- Half of the housing that tilts a toy drone's camera by hand. Two close round the camera: 400,000 a year.
- Datum, mm: the tilt axis and the camera's middle plane.
- Bearings: two cheeks, inner faces 6.85 from the middle, 1 thick, bore 4.2, split at the axis so that the closed housing is laid in.
- Friction: one O-ring, 4 inside × 1 thick, between housing and cheek on each side.
- Camera: 8 × 8 × 2.4 body, its back 0.5 ahead of the axis; barrel 5.5 across, ending 7.8 ahead. A 6-wide ribbon leaves at the back.
- Stops, with the lens level: an edge 3.8 above the axis, starting 7.4 ahead. With the lens straight down: a face 3.9 behind, starting 7.3 below.
- Room behind the axis: 8.
- Load: a fingertip; falls.

Two different halves would need two moulds, so I make one shape that mates with itself. Each half has a 1.5 mm peg on one side of the lens and a socket on the other. Turned over, they meet, and cement closes them. ABS cements well.

The drum is 15 mm in diameter, and each half is 6 mm wide. That leaves 0.85 mm to the cheek and squeezes the O-ring by 15%, enough to hold an angle. A 4 mm trunnion passes right through the cheek.

The bezel is 7.6 mm across, so its side lies 3.8 mm from the lens's axis and meets the upper stop at exactly level and the rear one just under 1° past straight down. It reaches 8 mm, which overlaps them by 0.6 and 0.7 mm. Inside, ribs box in the camera, and a slot lets the ribbon out. All of it draws from the seam.

The part in build123d (millimetres):

```python
"""Camera half. Two like halves make the drum: the peg of each enters the other's socket.

The tilt axis is z, the lens looks along +x, and the seam lies at z = 0, the camera's middle plane.
"""

import math
from build123d import *

WALL = 1
DRAFT, RIB_DRAFT = 1.0, 0.6
GAP, CEMENT = 0.1, 0.04  # play between mouldings that locate each other, and in a cemented seat
PEG_D = 1.5
DRUM_R, DRUM_HALF, DRUM_EDGE, BEZEL_D, BEZEL_REACH, CAMERA_PIN = 7.5, 6, 2, 7.6, 8, 4
CHEEK_X = 6.85
SENSOR, SENSOR_AT, BARREL_D = (8, 2.4), 0.5, 5.5  # the camera module
CAMERA_PEG, RIBBON = (-2.6, 3.9), (6, 0.2)
MIN_Z = (Align.CENTER, Align.CENTER, Align.MIN)
CUT = Mode.SUBTRACT


def tan(degrees):
    return math.tan(math.radians(degrees))


def corners(x0, x1, y0, y1):
    return [(x0, y0), (x1, y0), (x1, y1), (x0, y1)]


def outline(points, inset=0):
    with BuildSketch() as sketch:
        Polygon(*points, align=None)
        if inset:
            offset(amount=-inset, kind=Kind.INTERSECTION)
    return sketch.sketch


def prism(shape, z0, z1, taper=DRAFT):
    """An outline (points or a sketch) at z0, drawn to z1 and narrowing on the way."""
    way = math.copysign(1, z1 - z0)
    with BuildPart() as body:
        with BuildSketch(Plane.XY.offset(z0)):
            add(outline(shape) if isinstance(shape, list) else shape)
        extrude(amount=abs(z1 - z0), dir=(0, 0, way))
        if taper:
            draft(body.faces().filter_by(lambda face: abs(face.normal_at().Z) < 0.5), Plane((0, 0, z0), z_dir=(0, 0, way)), taper)
    return body.part


def posts(places, root, tip, d):
    """Round posts, or the pins that core them, d across at the tip."""
    with BuildPart() as body:
        with Locations(*[Location((x, y, tip), (0 if root > tip else 180, 0, 0)) for x, y in places]):
            Cone(d / 2, d / 2 + abs(root - tip) * tan(RIB_DRAFT), abs(root - tip), align=MIN_Z)
    return body.part


def pins(places, z0, z1, d):
    with BuildPart() as body:
        with Locations(*[(x, y, (z0 + z1) / 2) for x, y in places]):
            Cylinder(d / 2, abs(z1 - z0))
    return body.part


def block(x0, x1, y0, y1, z0, z1):
    return prism(corners(x0, x1, y0, y1), z0, z1, 0)


def rod(start, way, length, d):
    with BuildPart() as body:
        with BuildSketch(Plane(start, z_dir=way)):
            Circle(d / 2)
        extrude(amount=length)
    return body.part


def flipped(shape, plane=Plane.YZ):
    with BuildPart() as body:
        add(shape)
        mirror(about=plane, mode=Mode.REPLACE)
    return body.part


def ribbon_slot():
    return prism(corners(-9, -5, -0.6, 0.6), 0, RIBBON[0] / 2 + 0.3)


def drum_room(inset=0):
    """Half of the drum; with an inset, the room inside."""
    with BuildPart() as body:
        add(posts([(0, 0)], 0, DRUM_HALF - inset, 2 * (DRUM_R - inset) - 0.12))
        fillet(body.edges().sort_by(Axis.Z)[-1], DRUM_EDGE - inset)
    return body.part


(x, y), side = CAMERA_PEG, DRUM_HALF - WALL
with BuildPart() as half:
    add(drum_room())
    add(rod((0, 0, 0), (1, 0, 0), BEZEL_REACH, BEZEL_D) & block(0, 9, -5, 5, 0, 5))
    add(drum_room(WALL), mode=CUT)
    add(rod((0, 0, 0), (1, 0, 0), 9, BARREL_D + 2 * GAP), mode=CUT)
    # Trunnion, the module's pocket, peg and socket, and the ribbon's slot
    add(pins([(0, 0)], DRUM_HALF, CHEEK_X + WALL + 0.5, CAMERA_PIN))
    chamfer(half.edges().sort_by(Axis.Z)[-1], 0.3)
    add(pins([(0, 0)], side, CHEEK_X + 0.5, CAMERA_PIN - 2 * WALL), mode=CUT)
    front, edge = SENSOR_AT + SENSOR[1] + GAP / 2, SENSOR[0] / 2 + GAP / 2
    add(block(SENSOR_AT + 0.7, front + WALL, -edge, edge, edge, side))
    add(block(front, front + WALL, -edge, edge, BARREL_D / 2 + 0.2, side))
    with BuildSketch(mode=Mode.PRIVATE) as boss:
        SlotCenterPoint((2 * x, 2 * y), (x, y), PEG_D + 2 * WALL)
    boss = prism(boss.sketch, 0, side, -RIB_DRAFT) & drum_room(WALL / 2)
    add([boss, flipped(boss, Plane.XZ)])
    add(block(x, SENSOR_AT - GAP / 2, y - WALL, y, side - 3, side))
    add(block(x, SENSOR_AT - GAP / 2, -y, WALL - y, side - 3, side))
    add(pins([(x, y)], -2, 0, PEG_D))
    add(pins([(x, -y)], 0, 3, PEG_D + CEMENT), mode=CUT)
    add(ribbon_slot(), mode=CUT)

result = half.part
```
